This arm joins a hub-motor wheel and a swivel caster on one side of an indoor robot, and shares the load between them as it rocks on a 12 mm shaft in a 28.2 mm wide fork. Measured from the pivot, the motor axle (15 mm, with two level flats 12 mm apart) is 70 mm behind and 40 mm below, the caster's seat with its 15 mm long M10 stem is 114 mm ahead and 37 mm below, and rubber buffers with M6 × 10 studs hang 108 mm behind and 71 mm ahead, 15 mm below the pivot. The motor's brake housing starts 13.5 mm outboard of the arm's middle plane. The caster's wheels trail its stem by 22 mm, and swing ahead of it when the robot backs. The tyre pushes up with as much as 305 N and the caster with 260 N, though not together, and the motor twists its axle with 12 N m. Two per robot make 1,600 a year.

The axle, pivot and caster must keep their places relative to each other, so I mill the arm in one piece from 6061.

- **Width:** 26 mm fits the fork with a 1 mm bush flange on each side, and stays 0.5 mm clear of the brake.
- **Pivot:** a 14 mm H7 bore takes two pressed-in bushes, with a lead-in at each end.
- **Axle:** a lug reaches down to a groove 15.1 mm wide, open below. The wheel's load pushes the axle up into it, and the upper flat bears on its roof. The lug ends 0.5 mm short of the lower flat, so a clamp closes on the axle and not on the lug.
- **Caster:** a boss reaches down to its seat, with an M10 thread 18 mm deep.
- **Beam:** it is 28 mm high at the pivot. There the caster, with its wheels swung ahead, gives 260 N × (114 + 22) mm = 35 N m, about 13 MPa beside the bore. The moment falls toward the nose, so the top slopes down.

The model, in build123d:

```python
"""Rocker."""

from build123d import *

PITCH = {2: 0.4, 3: 0.5, 4: 0.7, 5: 0.8, 6: 1, 10: 1.5}
EDGE_BREAK = 0.5
PLATE_Z = 78
CASTER_Y = 184
PIVOT_Y = -70  # the motor axle lies at y = 0, and the robot's front faces -y
WHEEL_D = 150
AXLE_Z, AXLE_D, AXLE_FLATS = WHEEL_D / 2, 15, 12
PIVOT_Z = 115
ROCKER_W, ROCKER_R, ROCKER_IN_R, LUG_L, BOSS_L, LUG_R = 26, 4, 7, 42, 32, 1
ROCKER_LOW, ROCKER_HIGH, ROCKER_NOSE_HIGH, ROCKER_KNEE, ROCKER_TAIL = -15, 13, -3, -20, 122  # from the pivot
BUFFERS_Y = (108, -71)
BUFFER_STUD = 10
SLEEVE_D = 14
GROOVE_W = AXLE_D + 0.1
CLAMP_GAP = 0.5
CLAMP_SCREW_Y = 14
DOWN = (Align.CENTER, Align.CENTER, Align.MAX)


def polygon(points, plane=Plane.XY, radii=None):
    """A closed outline; radii rounds the corners that it names by number."""
    with BuildSketch(plane) as sketch:
        Polygon(*points, align=None)
        for k, radius in (radii or {}).items():
            fillet(sketch.vertices().sort_by_distance((*points[k], 0))[0], radius)
    return sketch.sketch


def holes(places, d, depth=None):
    """Holes along -z of each place; through all if no depth is given."""
    with Locations(*places):
        if depth:
            Cylinder(d / 2, depth, align=DOWN, mode=Mode.SUBTRACT)
        else:
            Hole(d / 2)


def facing(at, way):
    """A place whose z points that way."""
    return Plane(at, z_dir=way).location


def blind_threads(places, thread, depth):
    holes(places, thread, depth)
    holes(places, thread - PITCH[thread], depth + 3 * PITCH[thread])


ROCKER_AXLE, ROCKER_CASTER = (-PIVOT_Y, AXLE_Z - PIVOT_Z), (-CASTER_Y - PIVOT_Y, PLATE_Z - PIVOT_Z)  # y, z
LUG_LOW = ROCKER_AXLE[1] - AXLE_FLATS / 2 + CLAMP_GAP
ROCKER_THREADS = {  # thread: the y of each hole, the z of its mouth, and its depth
    10: ([ROCKER_CASTER[0]], ROCKER_CASTER[1], 18),
    6: (BUFFERS_Y, ROCKER_LOW, BUFFER_STUD + 2),
    5: ([ROCKER_AXLE[0] - CLAMP_SCREW_Y, ROCKER_AXLE[0] + CLAMP_SCREW_Y], LUG_LOW, 16)}


def rocker_side(plane=Plane.YZ):
    """A beam with a lug for the axle behind the pivot, and a boss for the caster at its nose."""
    nose, boss, boss_low = ROCKER_CASTER[0] - BOSS_L / 2, ROCKER_CASTER[0] + BOSS_L / 2, ROCKER_CASTER[1]
    lug_front, lug_rear = ROCKER_AXLE[0] - LUG_L / 2, ROCKER_AXLE[0] + LUG_L / 2
    corners = [((ROCKER_TAIL, ROCKER_HIGH), ROCKER_R), ((ROCKER_KNEE, ROCKER_HIGH), 10 * ROCKER_R), ((nose, ROCKER_NOSE_HIGH), ROCKER_R),
               ((nose, boss_low), LUG_R), ((boss, boss_low), LUG_R), ((boss, ROCKER_LOW), ROCKER_IN_R),
               ((lug_front, ROCKER_LOW), ROCKER_IN_R), ((lug_front, LUG_LOW), LUG_R), ((lug_rear, LUG_LOW), LUG_R), ((lug_rear, ROCKER_LOW), ROCKER_IN_R),
               ((ROCKER_TAIL, ROCKER_LOW), ROCKER_R)]
    return polygon([corner for corner, _ in corners], plane, {k: radius for k, (_, radius) in enumerate(corners)})


def pivot_bore(d, width):
    """H7, with a lead-in at both ends."""
    with Locations(*[facing((way * width / 2, 0, 0), (way, 0, 0)) for way in (-1, 1)]):
        CounterSinkHole(d / 2, d / 2 + EDGE_BREAK, width / 2, counter_sink_angle=90)


with BuildPart() as part:
    extrude(rocker_side(), ROCKER_W / 2, both=True)
    pivot_bore(SLEEVE_D, ROCKER_W)
    with Locations((0, *ROCKER_AXLE)):  # the groove for the axle's flats
        Box(ROCKER_W, GROOVE_W, AXLE_FLATS, mode=Mode.SUBTRACT)
    for thread, (ys, z, depth) in ROCKER_THREADS.items():
        blind_threads([Location((0, y, z), (180, 0, 0)) for y in ys], thread, depth)

result = part.part
```
